On a hub of Ø14, a steel cam with a 14.6 mm bore floats 0.3 mm sideways and creeps to and fro as it turns. A standard 14 x 1 mm snap ring keeps it on the hub. The ring is open at one side, and the ears at its ends reach 10 mm from the axis, so the cam would rub on them. A part is needed between the two, to give the cam a whole, flat face to slide on.

The cam's bore is chamfered to Ø15.2, and its underside is 23.4 mm across at the narrowest; the part must not reach past it. The ring's groove can be cut to suit any thickness up to 1 mm. The axial load is light, and everything runs in grease. 3,000 are used a year.

The job is wear against steel at low load, so a flat ring of hard spring steel does it. Bought as hardened strip, it needs no heat treatment after cutting. A laser cuts it out, and tumbling takes off the burr that would score the cam.

The bore is 14.2 mm: 0.1 mm of play a side on the hub keeps the washer central while the cam moves. The outside is 20 mm, which is about as far as the snap ring's ears reach, and stays well inside the cam's narrow side, even with the cam shifted 0.3 mm. At 0.5 mm the washer takes little length.

The part in OpenSCAD (millimetres):

```openscad
// Rub washer.

$fn = 96;

rub_d = 20;
rub_bore = 14.2;
rub_t = 0.5;
eps = 0.01;

difference() {
    cylinder(d = rub_d, h = rub_t);
    translate([0, 0, -eps])
        cylinder(d = rub_bore, h = rub_t + 2 * eps);
}
```
